Each end of a servo motor's rotor is closed by one of these rings, which must also accept balancing putty. It sits on a shaft seat 14.04 mm across, against the end of a steel core 23 mm across; round the core lie magnets that reach out to a diameter of 28.6 mm and end 0.1 mm short of the ring, and a fibre band with a bore of 28.66 mm is wound over magnets and rings alike. The ring must not draw the magnets' field across their ends, the rotor turns at 3,000 rpm, the seat runs 2 mm past the core at each end at full diameter, and 40,000 are needed a year.

Steel is ruled out: 0.1 mm from the magnets' ends it would short their field from pole to pole. Aluminium 5052-H32 is not magnetic and stamps cleanly.

The outside is 28.6 mm, level with the magnets' crowns, so the band runs straight over both and its resin bonds to the ring. The thickness of 2 mm gives the band an edge to grip and fits the seat.

Eight holes of 2.5 mm on a 21.4 mm circle take the putty. Each holds 9.8 mm³, and the core's end face closes most of its bottom. Adding putty makes no chips, which drilling would leave beside the magnets.

The ring is pierced and blanked in a progressive die. A stamped bore is too rough for a press fit, so it is reamed to 14 mm, 0.04 mm under the shaft's seat.

The part in build123d (millimetres):

```python
"""Balance ring."""

from build123d import *

CORE_BORE = 14
ROTOR_D = 28.6
BALANCE_T, BALANCE_HOLES, BALANCE_HOLE_D, BALANCE_CIRCLE = 2, 8, 2.5, 21.4

with BuildPart() as ring:
    with BuildSketch():
        Circle(ROTOR_D / 2)
        Circle(CORE_BORE / 2, mode=Mode.SUBTRACT)
        with PolarLocations(BALANCE_CIRCLE / 2, BALANCE_HOLES):  # take the balancing putty
            Circle(BALANCE_HOLE_D / 2, mode=Mode.SUBTRACT)
    extrude(amount=BALANCE_T)

result = ring.part
```
